Each nozzle block of a spray head is screwed on the head's side and takes three media through that joint. This part seals them. Heights are measured from the head's underside.

- Ports, one above the other: blow air, 5 mm wide at 6.5 mm, 6 bar; spray air, 4 mm at 15 mm, 4 bar; lubricant, 3 mm at 21.5 mm, 4 bar.
- The block has a recess round them with semicircular ends: 11 mm wide, 26 mm long, 1.2 mm deep, its middle at 14 mm. Outside it, metal meets metal, except at the top: the head's side ends at 26 mm, 1 mm below the recess's end.
- No medium may leak into another, since lubricant in the blow air would wet the die again.
- Hot mist of thinned release agent. Fitters exchange blocks on site.
- There are 18 blocks to a head: 540 pieces a year.

One gasket with three holes is quicker to fit than three O-rings. Its outline fits either way up, so fitters must put the widest hole at the bottom. It is cut from 1.5 mm FKM sheet, which stands the heat and the release agent.

The recess squeezes it from 1.5 to 1.2 mm, a fifth. The outline follows the recess with 0.75 mm to spare all round, 9.5 x 24.5 mm. Its volume is then about 246 mm³ in a recess of 312 mm³, so the squeezed rubber has somewhere to go and the block still seats on metal.

The holes are 0.5 mm wider than their ports: 5.5, 4.5 and 3.5 mm. Between them remain lands of 3.5 mm and 2.5 mm, and round the blow port 2 mm to the outside, the narrowest place. The end holes are concentric with the rounded ends, so the land round them is even. The gasket's top, at 26.25 mm, stands 0.25 mm over the head's edge; above the lubricant hole 2.75 mm still bear on the head, more than the 2 mm beside the blow port.

The model, in CadQuery:

```python
"""Nozzle gasket."""

import cadquery as cq

GASKET = 1.5
GASKET_ROOM = 0.75
NOZZLE_RECESS = 11
LIQUID_Z = 21.5
SPRAY_Z = 15
BLOW_Z = 6.5
GALLERIES = {"lubricant": (34.5, 5, 7, LIQUID_Z, 3), "spray": (25, 8, 14.5, SPRAY_Z, 4), "blow": (14, 8, 23, BLOW_Z, 5)}  # off centre, width, depth; outlet height, bore


def port_face(width, depth):
    """A strip over a nozzle's three ports, behind x = 0."""
    return (
        cq.Workplane(cq.Plane(origin=(0, 0, 0), xDir=(0, 0, 1), normal=(-1, 0, 0)))
        .moveTo((LIQUID_Z + BLOW_Z) / 2, 0)
        .slot2D(LIQUID_Z - BLOW_Z + width, width)
        .extrude(depth)
    )


gasket = port_face(NOZZLE_RECESS - 2 * GASKET_ROOM, GASKET)
for *_, height, bore in GALLERIES.values():
    gasket = gasket.cut(
        cq.Workplane("YZ").moveTo(0, height).circle((bore + 0.5) / 2).extrude(-GASKET)
    )

result = gasket
```
